At each end of its travel a 140 kg robot carriage, arriving at up to 0.5 m/s, runs into a rubber buffer. This part holds the buffer out from the side of a fixed 80 mm high stainless beam. The buffer is 50 mm in diameter with an M10 stud 14 mm long; its axis runs parallel to the beam, 33 mm from the beam's side face and 1 mm below its mid-height. Allow for 4 kN along that axis. Manure and wash water reach it, and 4,000 a year are required.

The force acts 33 mm off the beam, so it bends the root: 4 kN x 33 mm = 132 N m. I use a flat plate of stainless 304, 10 mm thick and 70 mm high at the root. Its section modulus there is 70 x 10² / 6 = 1,167 mm³, which gives 113 MPa. In 8 mm it would be 177 MPa, too near yield for a part that is hit every day.

The same 10 mm gives the M10 stud a full diameter of thread, so no nut is needed behind. The plate narrows to 54 mm at its tip, just wider than the buffer, and its two outer corners are rounded to 14 mm. The root stays within the beam's 80 mm, and a weld runs along it on both sides. Laser cutting and one tapped hole finish it.

The part in build123d (millimetres):

```python
"""Buffer lug.

The origin is on the buffer's axis, in the face that the buffer stands on. z runs along the beam toward the buffer,
y is vertical, and the beam's side face is at x = -33.
"""

import math
from functools import cache
from build123d import *

PAD = 10


def corners(points, radii, closed):
    """A wire of straights through the points, with an arc in each corner that has a radius."""
    edges, spots = [], []
    for k, (p, r) in enumerate(zip(points, radii)):
        if r:
            a, b = (points[k - 1] - p).normalized(), (points[(k + 1) % len(points)] - p).normalized()
            half = math.radians(a.get_angle(b)) / 2
            spots.append((p + a * (r / math.tan(half)), p + (a + b).normalized() * (r / math.sin(half) - r), p + b * (r / math.tan(half))))
        else:
            spots.append((p,))
    for k, spot in enumerate(spots):
        ahead = spots[(k + 1) % len(spots)][0]
        if len(spot) == 3:
            edges.append(Edge.make_three_point_arc(*spot))
        if (closed or k < len(spots) - 1) and (ahead - spot[-1]).length > 1e-4:
            edges.append(Edge.make_line(spot[-1], ahead))
    return Wire(edges)


def outline(*points, r=0):
    """A face from its corners: (x, y), rounded by r, or (x, y, radius)."""
    if sum(a[0] * b[1] - a[1] * b[0] for a, b in zip(points, points[1:] + points[:1])) < 0:
        points = points[::-1]
    return Face(corners([Vector(p[:2]) for p in points], [p[2] if len(p) > 2 else r for p in points], True))


@cache
def make_buffer_lug():
    with BuildPart() as lug:
        extrude(outline((-33, -35), (27, -27, 14), (27, 27, 14), (-33, 35)), -PAD)
        Hole(5)
    return lug.part


result = make_buffer_lug()
```
